Two upright side frames hold a helicopter's gearbox between them, with their inner faces 120 mm apart. They need bracing against sideways racking, just ahead of the gearbox and just behind it. The rotor pushes sideways with up to 46 N, 20.8 times a second. It does so 416 mm above the mast's lower bearing; the upper bearing is 157 mm above the lower.

Each frame has three 4.5 mm holes for each brace, at heights 0, 76 and 152 mm. They lie 11 mm from the brace's outer plane, toward the gearbox. Nobody can hold a nut inside once the gearbox is in.

Room: at mid-width the gearbox begins 2 mm inside that plane. Beside the frames you have 19 mm.

Behind the gearbox two strands of a 7 mm belt pass through the plane. They are 37 mm right of the middle at height 85, and 31 mm left at height 88. The belt may flutter by several millimetres.

Quantity: 24 a year.

A flat web between the frames is the stiffest way to stop racking in 2 mm of room. I use 0.91 mm 5052-H32 sheet, laser cut and bent to a channel 120 mm wide and 176 mm long. It clears the gearbox by 1.1 mm.

The flanges are 18 mm deep, within the 19 available. Each has three 5.4 mm holes for self-clinching M4 nuts, so the screws go in from outside with nothing to hold.

The belt needs a window. It is 100 mm wide and 44 mm high, centred 82 mm above the lowest hole, with 15 mm corners. That leaves at least 9 mm round each strand. Closed strips of web remain above and below it, and work in shear. Past the window only the 10 mm of web left on each side resists racking, by bending over 44 mm. The rotor pushes from high above, so the upper bearing racks the frames with 46 × 416 / 157 = 122 N. Even if one brace took all of that, with no help from its flanges, these two strips would give about 0.08 mm at 88 MPa; the sheet's fatigue strength is about 115 MPa.

Only the rear position needs the window. I put it in both, so that one blank and one bending set-up serve all 24.

The model, in build123d:

```python
"""Pylon brace. The tail belt runs through the rear one's slot.

x is the height, with the lowest holes at x = 596; z = 0 is the outer plane, and z runs toward the gearbox.
"""

import math
from build123d import *

X = Vector(1, 0, 0)
Y = Vector(0, 1, 0)
CLEAR = {3: 3.4, 4: 4.5, 5: 5.5, 6: 6.6, 8: 9}  # clearance holes for metric screws, by thread


def rod(at, along, d, length, mode=Mode.ADD):
    add(Solid.make_cylinder(d / 2, length, Plane(at, z_dir=along)), mode=mode)


def drilled(at, along, d, depth):
    rod(at, along, d, depth, Mode.SUBTRACT)


def rounded_line(points, radii, closed=False):
    """Straights through the points, with an arc of the given radius at each corner."""
    points, edges = [Vector(p) for p in points], []
    corners = range(len(points)) if closed else range(1, len(points) - 1)
    marks = [] if closed else [(points[0], None, points[0])]
    for k, radius in zip(corners, radii):
        back, on = (points[k - 1] - points[k]).normalized(), (points[(k + 1) % len(points)] - points[k]).normalized()
        half = math.radians(back.get_angle(on)) / 2
        run, crown = radius / math.tan(half), (back + on).normalized() * (radius / math.sin(half) - radius)
        marks.append((points[k] + back * run, points[k] + crown if radius else None, points[k] + on * run))
    marks.append((marks[0][0] if closed else points[-1], None, None))
    for (start, crown, end), following in zip(marks, marks[1:]):
        edges += [Edge.make_three_point_arc(start, crown, end)] if crown is not None else []
        edges.append(Edge.make_line(end, following[0]))
    return edges


def outline(corners, radius=0):
    """A face in XY through corners (x, y), rounded by the radius or by a corner's own third figure."""
    points = [c[:2] for c in corners]
    radii = [c[2] if len(c) > 2 else radius for c in corners]
    face = Face(Wire(rounded_line(points, radii, closed=True)))
    return face if face.normal_at().Z > 0 else -face


def mirrored(half):
    """The corners of a whole outline from those of its half at +x."""
    return [*half, *[(-c[0], *c[1:]) for c in half[::-1] if c[0]]]


def steps(a, b, n):
    return [a + (b - a) * k / n for k in range(n + 1)]


HALF = 60  # from the middle to the inside of a side frame
TRAY_T = 1.21
TRAY_FLANGE = 20
TRAY_HOLE = 13
TRAY_R = 2
WALL_FLANGE = 18
WALL_HOLE = 11
WALL_INSET = 12
CLINCH_HOLE = {4: 5.4, 5: 6.4}
PYLON_Z = (584, 760)
PYLON_T = 0.91
BELT_SLOT = (44, 100)


def wall_screws(span):
    return steps(span[0] + WALL_INSET, span[1] - WALL_INSET, 2)


def channel(span, screws=(), t=TRAY_T, flange=TRAY_FLANGE, hole=TRAY_HOLE, half_width=HALF, hole_d=CLEAR[4], radius=TRAY_R):
    """Its web lies on z = 0 and runs along x."""
    half = [(half_width, 0, radius + t), (half_width, flange), (half_width - t, flange), (half_width - t, t, radius)]
    extrude(Plane.YZ.offset(span[0]) * outline(mirrored(half)), span[1] - span[0], dir=X)
    for x in screws:
        drilled((x, -half_width, hole), Y, hole_d, 2 * half_width)


with BuildPart() as brace:
    channel(PYLON_Z, wall_screws(PYLON_Z), PYLON_T, WALL_FLANGE, WALL_HOLE, hole_d=CLINCH_HOLE[4])
    with BuildSketch():
        with Locations((sum(PYLON_Z) / 2 + 6, 0)):
            RectangleRounded(*BELT_SLOT, 15)
    extrude(amount=PYLON_T, mode=Mode.SUBTRACT)

result = brace.part
```
